- Cuts grass and throws it rearward; one of a pair on a bar turning at 2,800 rpm.
- Datum: the blade's pivot axis, 115 mm out from the crankshaft.
- Pivot: 25 mm journal, 5.36 mm long, between a 34 mm flange below and the flat bar above. The bar's end is a 24 mm radius about the pivot, and it widens to 86 mm at the crankshaft.
- Reach: the pair must sweep a 530 mm circle. The deck's skirts stand 272 mm from the crankshaft.
- It must swing freely and fold back when it hits a stone.
- Grit, stones and wet grass. It is resharpened and replaced by dealers.
- Yearly need: 1,000.

Stones and grit call for 450 HB wear plate. At 4.76 mm it leaves 0.6 mm of play along the journal, and the 25.6 mm hole gives 0.3 mm all round, so the blade swings even when dirty.

The tip lies 148 mm from the pivot. With a width of 60 mm, its leading corner sweeps a radius of 265 mm, 7 mm inside the skirts.

At speed the blade pulls 0.35 kg × 0.181 m × (293 rad/s)² = 5.4 kN. Beside the hole, 34.4 × 4.76 mm carries that at 33 MPa.

The outer 85 mm is ground to a 25 degree bevel from above, so the edge lies in the bottom face and cuts at the lowest point. Behind it a wing 54 mm long is bent up 30 degrees, to lift the grass and carry clippings out. The wing starts 92 mm from the pivot, well outside the bar's end while the blade is stretched out. It rises above the bar's underside, though, so the blade can fold back only 134 degrees before the wing strikes the bar's side. By then the leading corner has drawn in from 265 to 132 mm from the crankshaft, which is fold enough for a stone.

The model, in CadQuery:

```python
"""Blade. Origin under its pivot. The edge is on the -y side, the raised wing behind it."""

import math
import cadquery as cq

PLATE = 4.76
CUT_W = 530
BLADE_PIVOT = 115
BLADE_W = 60
BLADE_BEVEL = 25
BLADE_EDGE = 85
WING_ANGLE = 30
BLADE_PLAY = 0.3  # all round each blade on its sleeve
BLADE_TIP = CUT_W / 2 - BLADE_PIVOT - 2
BLADE_ROOT = 28
JOURNAL_D = 25


def polar(r, degrees, centre=(0, 0)):
    return centre[0] + r * math.cos(math.radians(degrees)), centre[1] + r * math.sin(math.radians(degrees))


half, wing, root, bend_r = BLADE_W / 2, 56, 10, 15
tip, rise = cq.Vector(*polar(24, WING_ANGLE, (root + 8, 0))), cq.Vector(*polar(PLATE, 90 + WING_ANGLE))
mitre, run = PLATE * math.tan(math.radians(WING_ANGLE / 2)), PLATE / math.tan(math.radians(BLADE_BEVEL))

shoulder = BLADE_TIP - wing - 12
blade = (
    cq.Workplane("XY")
    .polyline([(-BLADE_ROOT, -half), (BLADE_TIP, -half), (BLADE_TIP, root), (shoulder, root), (50, half), (-BLADE_ROOT, half)])
    .close()
    .moveTo(0, 0)
    .circle(JOURNAL_D / 2 + BLADE_PLAY)
    .extrude(PLATE)
    .edges("|Z")
    .edges(cq.selectors.BoxSelector((49, root - 1, -1), (shoulder + 1, half + 1, PLATE + 1)))
    .fillet(20)
    .edges("|Z and <X")
    .fillet(24)
)

section = [(0, 0), (root + 8, 0), (tip.x, tip.y), (tip.x + rise.x, tip.y + rise.y), (root + 8 - mitre, PLATE), (0, PLATE)]
wing_mid = BLADE_TIP - wing + (wing - 2) / 2
raised = (
    cq.Workplane("YZ", origin=(BLADE_TIP - wing, 0, 0))
    .polyline(section)
    .close()
    .extrude(wing - 2)
    .edges("|X")
    .edges(cq.selectors.NearestToPointSelector((wing_mid, root + 8, 0)))
    .fillet(bend_r + PLATE)
    .edges("|X")
    .edges(cq.selectors.NearestToPointSelector((wing_mid, root + 8 - mitre, PLATE)))
    .fillet(bend_r)
)

bevel = (
    cq.Workplane("YZ", origin=(BLADE_TIP - BLADE_EDGE, 0, 0))
    .polyline([(-half, 0), (run - half, PLATE), (-half, PLATE)])
    .close()
    .extrude(BLADE_EDGE)
)

result = blade.union(raised).cut(bevel)
```
